A launcher throws a 100 kg aircraft forward at 8 g, and holds it only by a round peg on each side. Positions are from the aircraft's centre plane.

- Launcher: takes 38 mm round pegs and pulls 3,925 N forward on each, centred 282.5 mm out. The pegs should reach at least 350 mm.
- Supports in the body: two blocks with 38.2 mm bores, 20 mm wide, centred 110 mm out, each with an M6 set screw.
- Body skin: 165 mm out, with a 39 mm hole. A collar glued round the hole has a 39.6 mm bore and ends 172 mm out.
- The space between the blocks is free.
- Safety factor 1.5 against yielding.
- Rain, dust and scuffing by the launcher; 30 aircraft a year.

Both sides pull equally, so one straight tube through the body lets the two bending moments balance each other, and the blocks need carry only the pull. For that the tube must be free to slope 1.2° in them at full pull. Their 38.2 mm bores allow only 0.6° and would twist the blocks, so they should be bored to 38.5 mm, which allows 1.4°. The lever from load to block face is 162.5 mm, which gives 638 N m.

The outside is fixed at 38 mm. With a 3 mm wall the stress is 238 MPa, or 357 with the factor. That rules out 6061-T6, which yields at about 276, and suits 7075-T6. A 2 mm wall would reach 495 MPa with the factor and leave nothing.

The tube is sawn to 800 mm, 400 on each side, so the launcher bears well inside the ends. It has no holes, because the set screws only press on it.

A second point stays open. At full pull the tube may bend up to 1.4 mm where it passes the skin, and there is 0.5 mm of room. At the collar's outer end it may bend 1.6 mm, and there is 0.8 mm. Even a solid bar would bend 0.7 mm at the skin, so before a launch the skin's hole should be opened to 42 mm and a wider collar made with a 42 mm bore, which gives 2 mm of room. The present collar can't be bored out, because its wall is only 1 mm thick at the outer end.

The part in CadQuery (millimetres):

```python
"""Launch peg. It lies along y from one end; the aircraft's centre plane is at y = 400."""

import cadquery as cq

PEG_D = 38
PEG_REACH = 400

PEG_TUBE = (PEG_D, 3)
size = PEG_TUBE
length = 2 * PEG_REACH

result = (
    cq.Workplane("XZ")
    .circle(size[0] / 2)
    .circle(size[0] / 2 - size[1])
    .extrude(-length)
)
```
